- This part carries the left runner of a chamber that slides rearward out of a cabinet for service.
- Datum: the runner's front end when locked, at its underside.
- Runner: 25 mm wide, 9 mm high with its liner, 708 mm long. A fixed frame member stands 9 mm outside its outer edge.
- Supports: 30 mm square cross tubes under the track, centred at 25, 665.5 and 840.5 mm. The cabinet ends at 855 mm.
- A hook that holds the runner's nose is welded on and needs 12 mm of track ahead of the datum.
- A retaining bar is welded on over the runner's outer edge, from 10 to 18 mm above the running face.
- An M8 locking bolt passes down through the runner's middle at 695 mm.
- Load: half of a 100 kg chamber, 490 N, spread along the runner.
- Sixty a year.

The longest gap between supports is 640 mm. Spread over it, 490 N gives 490 × 640 / 8 = 39 N m. A flat 30 × 3 mm strip would see about 870 MPa. A 30 × 30 × 3 mm angle in 304 sees about 60 MPa, so I saw the track from angle. It has to be laser-welded angle with a sharp inside corner. Rolled angle of this size has a root radius of about 5 mm, and the runner's square lower edge, 1 mm from the upright leg, would ride 2 mm up on it.

- The flat leg is the running face. The upright leg stands outside the runner with 1 mm of play, so it also guides the chamber sideways and gives the retaining bar a wall to be welded to.
- At 862 mm long, the track starts 15 mm ahead of the runner, enough for the hook, and ends inside the cabinet over the last cross tube.
- The one hole is 9 mm for the M8 bolt, 16.5 mm from the outer face. It falls behind the middle cross tube, which leaves room for a nut underneath.

The model, in OpenSCAD:

```openscad
// Long left track. The origin is at its front end, on the running face and the outer side,
// 15 mm ahead of the brief's datum; X runs inward, Y rearward and Z up.
// TRACK_NOSE and the second figure of LOCK_BOLT count from the door's centre, 10 mm behind the datum.

$fn = 96;

DEPTH = 900;
TILT = 10;
SIN = sin(TILT);
HEAD_UP = [314, 896];  // door centres of the lower and upper chambers, measured up the cabinet's front, which leans back by TILT
TRACK = 30;
TRACK_T = 3;
TRACK_X = 229;
TRACK_NOSE = -25;
TRACK_END = DEPTH - 8;
TRACK_LENGTH = [for (up = HEAD_UP) round(TRACK_END - up * SIN - TRACK_NOSE)];
LOCK_BOLT = [212.5, 685];
CLEAR_8 = 9;
eps = 0.01;

side = -1;
head = 0;

module drill(spot, diameter, depth) {
    translate([spot[0], spot[1], -depth - eps])
        cylinder(d = diameter, h = depth + 2 * eps);
}

module track() {
    angle = [[0, 0], [TRACK, 0], [TRACK, TRACK_T], [TRACK_T, TRACK_T], [TRACK_T, TRACK], [0, TRACK]];
    difference() {
        translate([0, TRACK_LENGTH[head], 0])
            rotate([90, 0, 0])
                linear_extrude(TRACK_LENGTH[head])
                    polygon([for (p = angle) [-side * p[0], p[1] - TRACK_T]]);
        drill([side * (LOCK_BOLT[0] - TRACK_X), LOCK_BOLT[1] - TRACK_NOSE], CLEAR_8, TRACK_T);
    }
}

track();
```
